A toothed belt of 5 mm HTD pitch, 9 mm wide and 450 mm long, bends a robot's wrist. This pulley drives it from a servo motor, at 1:1 to a second pulley 157.5 mm away. That pulley has a flange on the side away from the motor only. Heights count from the motor's flange: a mounting plate fills the first 6.35 mm, the belt runs from 18 to 27 mm, and a cover closes the space at 32 mm. The shaft is 14 mm thick, ends at 25 mm and has a 5 mm key. Torque is 1.9 N m, 2.8 at peak, at speeds up to 5,500 rpm; the belt is tensioned to between 76 and 90 N. Production is 300 a year.

Two equal pulleys take up what the belt's straight runs leave: (450 − 2 × 157.5) / 5 = 27 teeth. At their pitch radius of 21.5 mm the peak pull is 2.8 / 0.0215 = 130 N, light work for 6061, which is also easy to spin up.

The blank is turned, and the grooves are milled with a plain 3.175 mm cutter, so 300 a year need no special hob. Plunged straight in, it would leave sharp edges at their mouths, where an HTD pulley has a radius of about 0.4 mm, and these would chafe the roots of the belt's teeth. So both edges of each groove are rounded to 0.4 mm; the same cutter does it on its way in and out. The toothed face is 12 mm wide for a 9 mm belt. A 47 mm flange stands on the motor side only; the other pulley guards the opposite edge, and the belt can be slipped on from the open side.

Below the flange a 30 mm hub reaches down to 8 mm, 1.65 mm above the mounting plate. An M4 set screw in it presses on the key and keeps the pulley from creeping along the shaft.

The part in CadQuery (millimetres):

```python
"""Motor pulley. z runs along the shaft, away from the motor, whose flange lies at z = 72."""

import math
import cadquery as cq

# HTD 450-5M-9
PITCH = 5
LINE = 0.57
GROOVE = 3.175
DEPTH = 2.2
MOUTH = 0.4  # the radius on both edges of a groove

KEY = (5, 5, 2.3)  # DIN 6885: width, height, depth in the hub

teeth = 27
bore = 14
face = (88.5, 100.5)
screw_at = 83.5
screw_d = 4
rim = [(15, 80), (15, 87), (23.5, 87), (23.5, 88.5)]

pulley_radius = teeth * PITCH / (2 * math.pi) - LINE

profile = [
    (bore / 2, rim[0][1]),
    *rim,
    (pulley_radius, face[0]),
    (pulley_radius, face[1]),
    (bore / 2, face[1]),
]
wheel = cq.Workplane("XZ").polyline(profile).close().revolve(360, (0, 0, 0), (0, 1, 0))

grooves = (
    cq.Workplane("XY", origin=(0, 0, face[0]))
    .polarArray(pulley_radius - DEPTH + 4, 0, 360, teeth)
    .slot2D(8, GROOVE)
    .extrude(face[1] - face[0])
)
wheel = wheel.cut(grooves)

# sharp edges would chafe the roots of the belt's teeth
wheel = (
    wheel.edges("|Z")
    .filter(lambda e: abs(math.hypot(e.Center().x, e.Center().y) - pulley_radius) < 0.01)
    .fillet(MOUTH)
)

keyway = (
    cq.Workplane("XY")
    .box(bore / 2 + KEY[2], KEY[0], 110 - 70, centered=(False, True, False))
    .translate((0, 0, 70))
)
wheel = wheel.cut(keyway)

pulley_screw = (
    cq.Workplane("YZ", origin=(rim[0][0], 0, screw_at))
    .circle(screw_d / 2)
    .extrude(-(rim[0][0] - bore / 2))
)

result = wheel.cut(pulley_screw)
```
